When the battery is flat, staff pull a cable and a small see-saw lever raises the robot's lid. This bracket carries the lever.

Heights are from the top of the 5 mm aluminium frame plate that it stands on. The lever turns about a level axis 33.5 mm up. A second pin, 14 mm straight below, runs in a slot of the lever and ends its swing. Both pins are M4 screws in 3.3 mm long sleeves, which bear on the bracket's upright face. The plate has two M4 threads, 14 mm behind that face and 7 mm to either side of the axis. A loudspeaker begins 25 mm behind the face. The lever sweeps the space in front, down to about 11 mm above the plate.

In use, the cable pulls with 20 N and the lid presses back with 10 N, both downward, so the pivot takes 30 N. 200 a year, indoors.

Thirty newtons is little; the threads decide the thickness. Both pins are M4 screws that have to hold in the sheet itself, and 3 mm of DC01 steel gives them four turns. A thinner sheet would need nuts behind the leg, two more parts to fit and to hold with a spanner.

The shape is a plain angle, 28 mm wide, laser cut, bent and zinc plated. The leg rises 40.5 mm, which leaves 7 mm of steel above the pivot's centre. Pivot and stop are tapped in the same flat leg, so one bend error tilts both alike and the lever still runs true in its slot.

The foot points backward, away from the lever, and ends 21 mm behind the upright face, so it clears the loudspeaker by 4 mm. Its two 4.5 mm holes are open from above, and the finished lever unit can be screwed down with one driver.

The model, in build123d:

```python
"""Lifter bracket, drawn where it stands in the robot: z is up from the floor, and the frame plate's top is at z = 817.
The upright face is at y = -27 and looks along +y; the lever's axis is at x = 132."""

from build123d import *

CLEAR = {3: 3.4, 4: 4.5, 5: 5.5, 6: 6.6}  # clearance holes, ISO 273
FRAME_Z, FRAME_T = 812, 5
FRAME_TOP = FRAME_Z + FRAME_T
LIFTER_AT = (132, 850.5)
LIFTER_BACK = -27
LIFTER_T = 3
LIFTER_GUIDE = 14
LIFTER_BRACKET_W = 28
LIFTER_SCREW = (7, -41)
LIFTER_PINS = [LIFTER_AT, (LIFTER_AT[0], LIFTER_AT[1] - LIFTER_GUIDE)]  # its pivot, and the stop in its slot
LIFTER_SCREWS = [(LIFTER_AT[0] + s * LIFTER_SCREW[0], LIFTER_SCREW[1]) for s in (1, -1)]


def holes(plane, points, diameter, depth):
    """Cutters from plane down against its normal."""
    return [Solid.make_cylinder(diameter / 2, depth, Plane(plane.from_local_coords(p), z_dir=-plane.z_dir)) for p in points]


def folded(plane, middle, thickness, width):
    """A strip bent along the middle line at a radius of its thickness, width / 2 to each side of plane."""
    with BuildPart() as strip:
        with BuildSketch(plane):
            with BuildLine():
                FilletPolyline(*middle, radius=1.5 * thickness)
            trace(line_width=thickness)
        extrude(amount=width / 2, both=True)
    return strip.part


LIFTER_LEG, LIFTER_FOOT = LIFTER_BACK - LIFTER_T / 2, FRAME_TOP + LIFTER_T / 2
LIFTER_FOLD = (Plane.YZ.offset(LIFTER_AT[0]), [(LIFTER_SCREW[1] - 7, LIFTER_FOOT), (LIFTER_LEG, LIFTER_FOOT), (LIFTER_LEG, LIFTER_AT[1] + 7)], LIFTER_T, LIFTER_BRACKET_W)

with BuildPart() as bracket:
    add(folded(*LIFTER_FOLD))
    add(holes(Plane.XZ.offset(LIFTER_T - LIFTER_BACK), LIFTER_PINS, 4, LIFTER_T), mode=Mode.SUBTRACT)
    add(holes(Plane.XY.offset(FRAME_TOP + LIFTER_T), LIFTER_SCREWS, CLEAR[4], LIFTER_T), mode=Mode.SUBTRACT)

result = bracket.part
```
